Two gripper jaws must move equally and in opposite directions, 40 mm each, from one motor. Their racks, module 1 and 9.9 mm high, face each other with pitch lines 18 mm apart, in a channel 10 mm high. Heights count from the channel's roof. A 6 × 13 × 5 ball bearing sits directly above the roof. Below the channel a 4 mm cover carries a bronze bush, bore 6. The motor's coupling, bore 6, begins 11 mm above the roof. The motor gives 1.5 N m, and 3 at its peak. One per gripper, 20 a year.

Pitch lines 18 mm apart at module 1 call for 18 teeth, just enough to avoid undercut at 20°. The pinion and its shaft are one piece of 42CrMo4, turned and then hobbed, so nothing can slip between gear and shaft.

At 3 N m each rack takes 3 / 0.009 / 2 = 167 N. On 8.5 mm of face width that is about 167 / (8.5 × 1 × 0.31) = 63 MPa at the tooth root. The two racks push from opposite sides, so their forces on the bearings largely cancel.

The teeth stop 1 mm under the roof, where an 8 mm shoulder meets the bearing's inner ring. Above it the shaft is 6.006 mm for a light press and reaches 21 mm up, so 10 mm lies in the coupling. The lower journal is 5.96 mm, to run in the bush.

CAD program (FreeCAD, mm):

```python
"""Pinion. The channel's roof lies at z = -102, and z points up."""

import FreeCAD as App
import Part
from FreeCAD import Vector
from math import atan2, cos, pi, radians, sin, sqrt

GRIP = (120, 80, 112)
GRIP_FLOOR = 92
MODULE = 1
TEETH = 18
RACK_H = 10
PITCH_R = MODULE * TEETH / 2
JOURNAL_PLAY = 0.04
BOTH = (-1, 1)


def half_section(points):
    """The face of a round piece through (diameter, z) corners; (diameter, z, c) chamfers that corner."""
    spots, corners = [Vector(p[0] / 2, 0, p[1]) for p in points], []
    for k, (p, spot) in enumerate(zip(points, spots)):
        if len(p) == 3:
            corners += [spot + (spots[(k + s) % len(spots)] - spot).normalize() * p[2] for s in BOTH]
        else:
            corners.append(spot)
    return Part.Face(Part.makePolygon(corners + corners[:1]))


CHANNEL_Z = RACK_H - GRIP[2]
PINION_BEARING = (6, 13, 5)
BACKLASH = 0.08
PINION_Z = (0.5 - GRIP[2], CHANNEL_Z - 1)

base, root, tip = PITCH_R * cos(radians(20)), PITCH_R - 1.25 * MODULE, PITCH_R + MODULE
involute = lambda r: sqrt(r * r - base * base) / base - atan2(sqrt(r * r - base * base), base)
half = lambda r: (pi * MODULE / 2 - BACKLASH) / (2 * PITCH_R) + involute(PITCH_R) - involute(max(r, base))
(low, high), d = PINION_Z, PINION_BEARING[0]
spot = lambda r, s: Vector(r * cos(half(r)), s * r * sin(half(r)), low)

flanks = []
for s in BOTH:
    flank = Part.BSplineCurve()
    flank.interpolate([spot(base + (tip - base) * k / 4, s) for k in range(5)])
    flanks.append(flank.toShape())
outline = Part.Wire([
    Part.LineSegment(spot(root - 0.5, -1), spot(base, -1)).toShape(),
    flanks[0],
    Part.LineSegment(spot(tip, -1), spot(tip, 1)).toShape(),
    flanks[1],
    Part.LineSegment(spot(base, 1), spot(root - 0.5, 1)).toShape(),
    Part.LineSegment(spot(root - 0.5, 1), spot(root - 0.5, -1)).toShape(),
])
tooth = Part.Face(outline).extrude(Vector(0, 0, high - low))

teeth = [tooth.rotated(Vector(0, 0, 0), Vector(0, 0, 1), 360 * k / TEETH) for k in range(TEETH)]
gear = Part.makeCylinder(root, high - low, Vector(0, 0, low)).multiFuse(teeth).removeSplitter()
shaft = half_section([(0, low - 4.5), (d - JOURNAL_PLAY, low - 4.5, 0.4), (d - JOURNAL_PLAY, high), (8, high), (8, CHANNEL_Z), (d + 0.006, CHANNEL_Z), (d + 0.006, 11 - GRIP_FLOOR, 0.4), (0, 11 - GRIP_FLOOR)]).revolve(Vector(0, 0, 0), Vector(0, 0, 1), 360)

result = gear.fuse(shaft).removeSplitter()
Part.show(result)
```
